- Fork that carries a drone's camera and rolls it. Datum: crossing of the roll axis (fore and aft) and the pitch axis (crosswise).
- Camera: 47.2 mm wide, pitching from -135 to +45°. Its corners sweep a 23.5 mm radius.
- Roll motor behind: its rotor face lies 28.5 aft, with three M1.6 threads on an 11 mm circle and a 3 mm bore for leads.
- Pitch motor on the left: its base lies 24.2 from the datum, with the same threads.
- On the right, a hollow pin 5.97 mm in diameter carries the camera's bearing. A 1.5 mm peg on the camera, at 6.3 mm radius and 45° above straight ahead when the camera is level, must meet a stop just past each end of pitch.
- Round covers, 19 mm outside and 17.2 inside, close both sides.
- Roll must stop just past 45° against an upright, 9 mm to each side of the axis, behind the motor face.
- Leads cross from roll axis to right pin in a flat bundle: 18 of 0.4 mm and 12 of 0.24.
- Motor torque 10 mN·m. 20,000 a year.

Loads are small, so stiffness, room and weight decide. A die casting in A380 gives a stiff fork with stops and cable groove cast in. The pin's hole is reamed to 6 mm, since it sets the pitch axis.

The arms stand 24.2 mm from the middle, 0.6 mm clear of the camera, and are 3 mm thick. At full downward pitch a corner of the camera comes round to the rear bar. The bar's face therefore lies at 23.9 mm, 0.4 outside the sweep. The bar is 4.6 mm thick, with a pocket that sinks the roll screws' heads and leaves 1.5 mm under them.

A half-circle slot in the right arm takes the peg. It is 0.3 mm wider than the peg, which lets pitch run 1.4° past its range. Two lugs behind the bar meet the upright and end the roll.

The leads lie in a groove inside bar and arm, where the camera can't rub them. In the bar it is 5 mm wide and 1.3 deep.

Without draft, groove and slot would drag on their cores, so both have 1°. The slot opens outward from 1.8 to 1.9 mm, and the peg meets its narrow side. Along the arm the groove opens forward over 32 mm, from 5.1 to 6.2 mm wide and from 0.9 to 1.55 deep; the leads, in two layers, take 0.8. It starts shallower there than in the bar, which leaves 1.6 mm of arm under it at the pin; from the bar's depth it would leave 1.3.

CAD program (build123d, mm):

```python
"""Yoke. The fork that carries the camera. It leads no flux: the gimbal's motors close theirs in their own steel rings."""

import math
from functools import cache
from build123d import *

DRAFT = 1
LEAD_D = 3.4
ROLL_Y = -54
PITCH_Y = -82.5
DRIVE_D = 17
DRIVE_BOLTS = 11
CAST_T, CAST_DRAFT = 1.5, 1.5
YOKE_X = 24.2
YOKE_T = 3
YOKE_H = 13
YOKE_BAR = 4.6
HUB_D = 19
LOOM_W = 5
LOOM_DEPTH = 1.3
PITCH_RANGE = (-135, 45)
PEG = (1.5, 6)
PEG_R = 6.3
ROLL_LUG = (14.1, 16.7)


def polygon(points):
    """A face through the points; a third number rounds that corner."""
    face = Face(Wire.make_polygon([(p[0], p[1], 0) for p in points]))
    for p in points:
        if len(p) > 2 and p[2]:
            face = face.fillet_2d(p[2], [face.vertices().sort_by_distance((p[0], p[1], 0))[0]])
    return face if face.normal_at().Z > 0 else -face


def mirrored(half):
    """A whole outline from its half on +x."""
    return [p for p in half if p[0]] + [(-p[0], *p[1:]) for p in half[::-1] if p[0]]


def polar(r, angle):
    return r * math.cos(math.radians(angle)), r * math.sin(math.radians(angle))


def pulled(face, start, end, draft, way):
    face = face.translate(way * start)
    run = way * (end - start)
    face = face if face.normal_at().dot(run) > 0 else -face
    return Solid.extrude_taper(face, run, draft) if draft else Solid.extrude(face, run)


def slab(face, z0, z1, draft=0):
    """An outline in x and y, true at z0 and drawn to z1; it narrows by the draft."""
    return pulled(face, z0, z1, draft, Vector(0, 0, 1))


def across(face, x0, x1, draft=0):
    """The same for an outline in y and z."""
    return pulled(Plane.YZ * face, x0, x1, draft, Vector(1, 0, 0))


def along(face, y0, y1, draft=0):
    """The same for an outline in x and z."""
    return pulled(Plane.XZ * face, y0, y1, draft, Vector(0, 1, 0))


def block(x0, x1, y0, y1, z0, z1):
    return Solid.make_box(abs(x1 - x0), abs(y1 - y0), abs(z1 - z0), Plane((min(x0, x1), min(y0, y1), min(z0, z1))))


def rod(at, way, d, start, end, draft=0):
    """A round of diameter d at start, measured from at along way; toward its end it grows by the draft."""
    way, length = Vector(way).normalized(), abs(end - start)
    plane = Plane(Vector(at) + way * start, z_dir=way * (end - start))
    return Solid.make_cone(d / 2, d / 2 + length * math.tan(math.radians(draft)), length, plane) if draft else Solid.make_cylinder(d / 2, length, plane)


def turned(profile):
    """A profile of radii and heights, turned about z."""
    return Solid.revolve(Plane.XZ * polygon(profile), 360, Axis.Z)


def both(*shapes):
    return [*shapes, *(s.mirror(Plane.YZ) for s in shapes)]


def cut(*shapes):
    add(list(shapes), mode=Mode.SUBTRACT)


def facing(at, way):
    return Plane(at, z_dir=way).location


def bolts(circle, count=3, first=0):
    return [polar(circle / 2, first + k * 360 / count) for k in range(count)]


def drilled(holes):
    """The holes of a jig, at their finished size."""
    shapes = []
    for h in holes:
        way, tip = Vector(h["along"]), h["d"] * 0.3
        profile = [(0, -0.6), (h["d"] / 2, -0.6), (h["d"] / 2, h["depth"]), (0, h["depth"] + tip)]
        if "ream" in h:
            profile = [(0, -0.6), (h["ream"] / 2, -0.6), (h["ream"] / 2, h["depth"]), (0, h["depth"] + tip)]
        if "tap" in h:
            profile = [(0, -0.6), (h["tap"] / 2, -0.6), (h["tap"] / 2, h["tap_depth"]), (h["d"] / 2, h["tap_depth"]), *profile[2:]]
        if "countersink" in h:
            profile = [(0, -0.6), (h["countersink"] / 2, -0.6), (h["countersink"] / 2, 0), (h["d"] / 2, (h["countersink"] - h["d"]) / 2), *profile[2:]]
        shapes.append(facing(h["at"], way) * turned(profile))
    return shapes


def jig(points, way, d, depth, **more):
    return [dict(at=p, along=way, d=d, depth=depth, **more) for p in points]


YOKE_BACK, YOKE_OUT = ROLL_Y - PITCH_Y, YOKE_X + YOKE_T
YOKE_FRONT = YOKE_BACK - YOKE_BAR
YOKE_SEAT, YOKE_LEAD_Y = YOKE_OUT - 0.6, 6
YOKE_HOLES = jig([(x, YOKE_FRONT, z) for x, z in bolts(DRIVE_BOLTS, 3, -90)], (0, 1, 0), 1.8, YOKE_BAR + 0.5) + jig([(0, YOKE_FRONT, 0)], (0, 1, 0), LEAD_D, YOKE_BAR + 0.5)
YOKE_HOLES += jig([(YOKE_OUT, y, z) for y, z in bolts(DRIVE_BOLTS, 3, 180)], (-1, 0, 0), 1.8, YOKE_T + 0.5)
YOKE_HOLES += jig([(-YOKE_OUT, YOKE_LEAD_Y, 0)], (1, 0, 0), LEAD_D, YOKE_T + 0.5)
YOKE_HOLES += jig([(-YOKE_OUT, 0, 0)], (1, 0, 0), 5.8, YOKE_T + 0.5, ream=6)


def yoke_pocket():
    """Takes the heads of the roll motor's screws."""
    return rod((0, YOKE_BACK - CAST_T, 0), (0, -1, 0), DRIVE_BOLTS + 3.6, 0, 6, 3)


def loom_groove():
    """Along the inside of the bar and the right arm, clear of the camera. It opens forward by the draft, the way its core is drawn."""
    x, y, slope = 0.3 - YOKE_X - LOOM_DEPTH, YOKE_FRONT + LOOM_DEPTH, math.tan(math.radians(DRAFT))  # shallower along the arm, which spares the pin's hole
    plan = [(0, -14), (0, y), (x + 4, y, 1), (x, y - 3, 1), (x - (y + 11) * slope, -14)]
    flank = [(v, LOOM_W / 2 + (y - v) * slope) for v in (y + 1, -15)]
    return slab(polygon(plan), -9, 9) & across(polygon(flank + [(v, -w) for v, w in flank[::-1]]), -30, 1)


def peg_slot():
    """True at the arm's inner face; it opens outward by the draft, the way its core is drawn."""
    half, rings = (PITCH_RANGE[1] - PITCH_RANGE[0]) / 2, []
    course = [(-1, 0), (0, 0), (1, 0), (1, 90), (1, 180), (0, 180), (-1, 180), (-1, 270), (-1, 0)]  # outer arc, round end, inner arc, round end
    for x in (YOKE_X - 0.3, YOKE_OUT + 1):
        r = (PEG[0] + 0.3) / 2 + (x - YOKE_X) * math.tan(math.radians(DRAFT))
        points = [Vector(*polar(PEG_R, 180 + s * half)) + Vector(*polar(r, 180 + s * half + turn)) for s, turn in course]
        rings.append(Plane.YZ.offset(-x) * Wire([Edge.make_three_point_arc(*points[k:k + 3]) for k in (0, 2, 4, 6)]))
    return Solid.make_loft(rings, ruled=True)


@cache
def yoke_casting():
    plan = mirrored([(YOKE_OUT, 0), (YOKE_OUT, YOKE_BACK - 4, 3), (YOKE_OUT - 6, YOKE_BACK, 3)])
    room = mirrored([(YOKE_X + 0.1, -12), (YOKE_X + 0.1, YOKE_FRONT - 2.4, 1), (YOKE_X - 3.5, YOKE_FRONT, 1)])
    with BuildPart() as yoke:
        for way in (1, -1):
            add(slab(polygon(plan), 0, way * YOKE_H / 2, CAST_DRAFT) - slab(polygon(room), 0, way * YOKE_H, -DRAFT))
        land = along(polygon([(YOKE_X + 0.16, -10), (YOKE_X, -2.8), (YOKE_X, 2.8), (YOKE_X + 0.16, 10), (40, 10), (40, -10)]), -12, 12)
        add(both(rod((0, 0, 0), (1, 0, 0), HUB_D, YOKE_X - 1, YOKE_SEAT) & land, rod((0, 0, 0), (1, 0, 0), HUB_D - 1.9, YOKE_X + 1, YOKE_OUT)))
        add(rod((0, 0, 0), (0, 1, 0), DRIVE_D + 0.6, YOKE_FRONT, YOKE_BACK))
        add(both(block(*ROLL_LUG, YOKE_BACK - 0.5, YOKE_BACK + 3.5, -1, 1)))  # roll stops, against the yaw arm's upright
        cut(loom_groove(), peg_slot())
        cut(yoke_pocket(), *both(rod((0, 0, 0), (1, 0, 0), HUB_D + 0.4, YOKE_SEAT, 40) - rod((0, 0, 0), (1, 0, 0), HUB_D - 1.9, 0, 50)))
    return yoke.part


with BuildPart() as yoke:
    add(yoke_casting())
    cut(*drilled(YOKE_HOLES))

result = yoke.part
```
